- Hinge pin between two cast zinc links of a robot's track.
- Datum: the track's centre plane. The links are 52 mm wide, and the pin may not stick out at either side.
- The eyes are drilled 1.95 mm, the outermost to H9; the middle one is an open cast groove, 2.05 mm wide. One link's eyes lie 0 to 10.5 and 14.6 to 21.7 mm from centre, on both sides; the other's lie 10.8 to 14.3 and 22 to 26.
- The pin must stay fast in an outermost eye and let the first link turn freely.
- Load: 58 N of track pull, with shocks.
- Wet grit, no lubrication.
- It is pressed in from one side, and must come out again with a punch for repairs.
- 97,200 a year.

The pull is small for this hinge. The middle groove is looser, so I count only the four places beside the drilled eyes: 58 / (4 × 2.54) = about 6 MPa of shear in a 1.8 mm pin. That diameter leaves 0.15 mm of play in the drilled eyes, enough to turn with some grit inside.

It has to hold itself without a clip or a head that would stick out. One end is therefore upset to 2.04 mm over its last 3 mm and knurled. That is 0.09 mm over the hole, and it bites into the 4 mm wide outer eye only. The other end has a 0.3 mm chamfer to find its way through the row of eyes. At 51.5 mm long, the pin lies 0.25 mm inside each edge of the track.

At this number the pins are cut from stainless 304 wire, pointed and upset in one blow, which wastes almost no metal. Stainless needs no plating that the hinge would wear away. Tumbling removes the burrs.

The model, in CadQuery:

```python
"""Track pin, along z from its plain end at z = 0. The track's centre plane is at z = 25.75."""

import cadquery as cq

EDGE = 0.3  # chamfer of the plain end, and length of the slope up to the knurl
PIN_D = 1.8
PIN_L = 51.5
KNURL_D, KNURL_L = 2.04, 3  # grips the outer eye
PIN_PROFILE = [(0, 0), (PIN_D / 2 - EDGE, 0), (PIN_D / 2, EDGE), (PIN_D / 2, PIN_L - KNURL_L - EDGE), (KNURL_D / 2, PIN_L - KNURL_L), (KNURL_D / 2, PIN_L), (0, PIN_L)]

pin = cq.Workplane("XZ").polyline(PIN_PROFILE).close().revolve(360, (0, 0), (0, 1))

result = pin
```
